We need a carrier for four small electrical units in the nose of a mobile robot, 20 a year.

Datum: the middle of the nose beam's flat top; x runs rearward, y sideways, in mm. The beam is 40 wide, with M4 threads at y = ±25. Side rails continue its top surface rearward. Posts fill x = -20 to 20 from y = 48 to 88 on both sides, which leaves 96 between. Strips on their inner faces narrow this to 88, but only from 80 above the beam; lower down they run ahead of the beam. Nuts on the rails reach forward to x = 83. The outer cover leaves about 140 each side at x = 25 and 155 at x = 43.

The units weigh 0.5 kg together and are held by M3 screws at (48, ±31), (38, -48), (38, -124), (67, -48), (67, -104), (47, 48) and (47, 140). Only the top is accessible once the batteries are in.

The load is trivial, so access and the room between posts, cover and nuts settle the shape. I make a flat T from 4 mm S235, laser-cut and zinc plated. Its 80 mm tongue passes between the posts with 8 mm a side and is screwed to the beam through two 4.5 mm holes.

Behind the posts, from x = 25, it widens to 272 and then 300 mm, with the corners cut back to follow the cover. These wings lie on the side rails, so two screws at the front are enough. The rear edge stops at x = 82, just ahead of the nuts.

At 4 mm the sheet holds eight full turns of M3 thread. The units can be screwed down from above, with no nuts to hold underneath.

The part in CadQuery (millimetres):

```python
"""Front tray."""

import cadquery as cq

J1 = (125, 598)
NOSE_X = J1[0]
PAN_X = (239, 517)
TRAY_T = 4
FRONT_TRAY, FRONT_TRAY_SCREWS = [(112, 40), (150, 40), (150, 136), (168, 150), (207, 150)], [(NOSE_X, y) for y in (-25, 25)]  # x, half-width
CORNER_R = 5
UNITS = {  # size, middle of each
    "Servo drive": ((34, 96, 76), *((x, -166) for x in (372, 414, 456))), "Contactor": ((36, 50, 56), *((x, -150) for x in (274, 324))),
    "Rescue unit": ((42, 80, 50), (497, -160)), "Wheel drive": ((97, 140, 31), (570, -195)), "Host computer": ((120, 88, 45), (568, 162)), "Acquisition card": ((90, 44, 24), (575, 260)),
    "Motion controller": ((64, 50, 38), (173, 0)), "Fuse block": ((24, 64, 32), (163, -86)), "Battery guard": ((30, 44, 42), (192, -76)), "Safety relay": ((23, 80, 100), (172, 94))}
UNIT_EAR = 12
SIDES = (-1, 1)  # near side, far side


def ears(size, middle):
    return [(middle[0], middle[1] + s * (size[1] + UNIT_EAR) / 2) for s in SIDES]


UNIT_SCREWS = [p for size, *middles in UNITS.values() for middle in middles for p in ears(size, middle)]

result = (
    cq.Workplane("XY", origin=(-NOSE_X, 0, 0))
    .polyline(FRONT_TRAY + [(x, -y) for x, y in FRONT_TRAY[::-1]])
    .close()
    .extrude(TRAY_T)
    .edges("|Z")
    .fillet(CORNER_R)
    .faces(">Z")
    .workplane(origin=(-NOSE_X, 0, 0))
    .pushPoints(FRONT_TRAY_SCREWS)
    .hole(4.5)
    .pushPoints([(x, y) for x, y in UNIT_SCREWS if x < PAN_X[0]])
    .hole(3)
)
```
